- Foot on each end of a drone's two landing skids. It touches the ground, grips it and closes the tube.
- The skid is a carbon tube, 18 mm outside with a 1 mm wall. Datum: the tube's end face, on its axis.
- Near the middle of the skid sits a fitting 22.8 mm across, on the same axis. It must not touch flat ground.
- Load: 39 N standing, and 120 N for a firm landing on one foot.
- It must stay on in flight, yet come off by hand when worn.
- Sun, rain, grit and frost. 8,000 a year.

The foot must be soft, weatherproof and larger than the fitting in the middle of the skid. EPDM stands sun and frost, and a simple round shape moulds well.

The outside is 26 mm, which lifts the 22.8 mm fitting 1.6 mm off flat ground and leaves 4 mm of rubber under the tube. Full diameter runs only from 6 mm behind the tube's end to 1 mm beyond it. Behind that the cap steps down, which saves rubber where nothing touches the ground.

The bore is 17.5 mm, so the rubber stretches by 3% over the tube and grips it along 17 mm. That needs no glue, and a worn cap pulls off.

A 4 mm end closes the tube and covers its sharp carbon edge. Its outer corner is rounded by 3 mm, so it slides over grass instead of digging in.

The part in CadQuery (millimetres):

```python
"""Skid cap."""

import cadquery as cq

CAP_D, CAP_BORE, CAP_LENGTH, CAP_END, CAP_SHOULDER = 26, 17.5, 21, 4, -6


def make_skid_cap():
    rim, bore = CAP_D / 2, CAP_BORE / 2
    return (
        cq.Workplane("XZ")
        .polyline([
            (0, 0),
            (bore, 0),
            (bore, CAP_END - CAP_LENGTH),
            (rim - 2, CAP_END - CAP_LENGTH),
            (rim - 1.3, CAP_SHOULDER - 2),
            (rim, CAP_SHOULDER),
            (rim, CAP_END),
            (0, CAP_END),
        ])
        .close()
        .revolve(360, (0, 0), (0, 1))
        .faces(">Z")
        .edges()
        .fillet(3)
    )


result = make_skid_cap()
```
